- Carries the lower run of an energy chain beside a moving carriage.
- Datum: x lengthwise from the carriage's middle; heights from its top face. The tray hangs on the carriage's back edge, which is 25 mm thick and ends at x = −215.
- Threads: four M6 in the middle of that edge, at x = −195, −150, −105 and −60.
- Chain: 80 mm wide and 30 high; its run lies 30 mm below the carriage's top. Its fixed end takes two M5 screws at x = −255, 40 mm apart.
- The chain's bend travels between x = −1,005 and −505. The chain can carry itself for 400 mm.
- Six cables up to 10 mm thick drop through the floor between x = −195 and −154.
- A bracket for another chain is welded to the outer side, from x = −255 to −135. It has 12 mm holes of its own in line with the threads at x = −195 and −150.
- Load: a few kilograms of chain and cable, shaken with every move.
- 200 a year.

A channel guides the chain and is stiff enough to hang from one end. It is 3 mm DC01 sheet with two bends, 84 mm wide inside, which gives the chain 2 mm of play a side.

Near the carriage the walls are 40 mm high. The inner one covers the carriage's whole edge and takes the four M6 screws; the outer one gives the bracket something to be welded to. The screws are driven from outside, across the channel, so the outer wall has a 12 mm hole opposite each.

Beyond the chain's fixed end the walls slope down to lips of 15 mm. They still stand 12 mm above the floor, which is enough to keep the chain in line, and the overhanging end gets lighter. The tray stops at x = −740. With the bend furthest out, 265 mm of chain is left to carry itself, inside its limit.

A slot 64 x 54 mm with rounded corners lets the cables down through the floor. The nearest cable shakes only 7 mm from the cut edge, and on bare sheet the cables would chafe through. So a rubber edge trim for 3 mm sheet runs all round the slot. It has no metal core, so it bends round the 10 mm corners, and it is glued on, after the bracket is welded, so that the shaking can't work it off. Its back is 2 mm thick, which leaves an opening of 60 x 50 mm and 5 mm beside the nearest cable.

The part in FreeCAD (millimetres):

```python
"""X tray. x is the brief's; y = 0 is the channel's middle, with the carriage toward -y; z = 0 is the floor's underside, 33 mm below the carriage's top face."""

import FreeCAD as App
import Part
from FreeCAD import Vector

CLEARANCE = {5: 5.5, 6: 6.6}


def row(first, pitch, count):
    return [first + k * pitch for k in range(count)]


X_RANGE = (-250, 750)
CARRIAGE_T = 25
CHAIN_WIDTH = 80  # of the X and Y chains
CHAIN_END_L = 60
CHAIN_PLAY = 2
SHEET_T = 3
X_TRAY_H, X_TRAY_X, X_TRAY_SLOT = 40, (-740, -45), ((-207, -143), 27)
X_TRAY_LIP, X_TRAY_STEP = 15, (-330, -280)  # beyond the carriage its sides fall to low lips; the chain carries itself past the tray's end
X_CHAIN_END = -880 + 200 + 20 + X_RANGE[1] / 2 + CHAIN_END_L / 2  # the fixed end's screws
X_TRAY_SCREWS = row(-195, 45, 4)
X_TRAY_SCREW_Z = 33 - CARRIAGE_T / 2
X_TRAY_ACCESS = 12


def trough(x0, x1, half, bottom, top, radius):
    """A block along x with its two lower edges rounded."""
    block = Part.makeBox(x1 - x0, 2 * half, top - bottom, Vector(x0, -half, bottom))
    edges = [e for e in block.Edges
             if abs(e.CenterOfMass.z - bottom) < 0.01 and abs(abs(e.CenterOfMass.y) - half) < 0.01]
    return block.makeFillet(radius, edges)


half = CHAIN_WIDTH / 2 + CHAIN_PLAY + SHEET_T
tray = trough(X_TRAY_X[0], X_TRAY_X[1], half, 0, X_TRAY_H, 2 * SHEET_T)
tray = tray.cut(trough(X_TRAY_X[0] - 1, X_TRAY_X[1] + 1, half - SHEET_T, SHEET_T, X_TRAY_H + 1, SHEET_T))

corners = [
    (X_TRAY_X[0] - 1, X_TRAY_LIP),
    (X_TRAY_STEP[0], X_TRAY_LIP),
    (X_TRAY_STEP[1], X_TRAY_H),
    (X_TRAY_STEP[1], X_TRAY_H + 1),
    (X_TRAY_X[0] - 1, X_TRAY_H + 1),
]
profile = Part.makePolygon([Vector(x, -CHAIN_WIDTH, z) for x, z in corners + corners[:1]])
lips = Part.Face(profile).extrude(Vector(0, 2 * CHAIN_WIDTH, 0))
bend = Vector(X_TRAY_STEP[0], 0, X_TRAY_LIP)
lips = lips.makeFillet(20, [e for e in lips.Edges if (e.CenterOfMass - bend).Length < 0.01])

# for the cables; a rubber trim is glued round its edge
(slot_x0, slot_x1), slot_y = X_TRAY_SLOT
slot = Part.makeBox(slot_x1 - slot_x0, 2 * slot_y, SHEET_T + 2, Vector(slot_x0, -slot_y, -1))
slot = slot.makeFillet(10, [e for e in slot.Edges if abs(e.CenterOfMass.z - SHEET_T / 2) < 0.01])

holes = [Part.makeCylinder(CLEARANCE[5] / 2, SHEET_T + 2, Vector(X_CHAIN_END, y, -1))
         for y in (-(CHAIN_WIDTH / 2 - 20), CHAIN_WIDTH / 2 - 20)]
for x in X_TRAY_SCREWS:
    holes.append(Part.makeCylinder(CLEARANCE[6] / 2, SHEET_T + 2, Vector(x, -half - 1, X_TRAY_SCREW_Z), Vector(0, 1, 0)))
    holes.append(Part.makeCylinder(X_TRAY_ACCESS / 2, SHEET_T + 2, Vector(x, half + 1, X_TRAY_SCREW_Z), Vector(0, -1, 0)))

for tool in [lips, slot] + holes:
    tray = tray.cut(tool)

result = tray.removeSplitter()
Part.show(result)
```
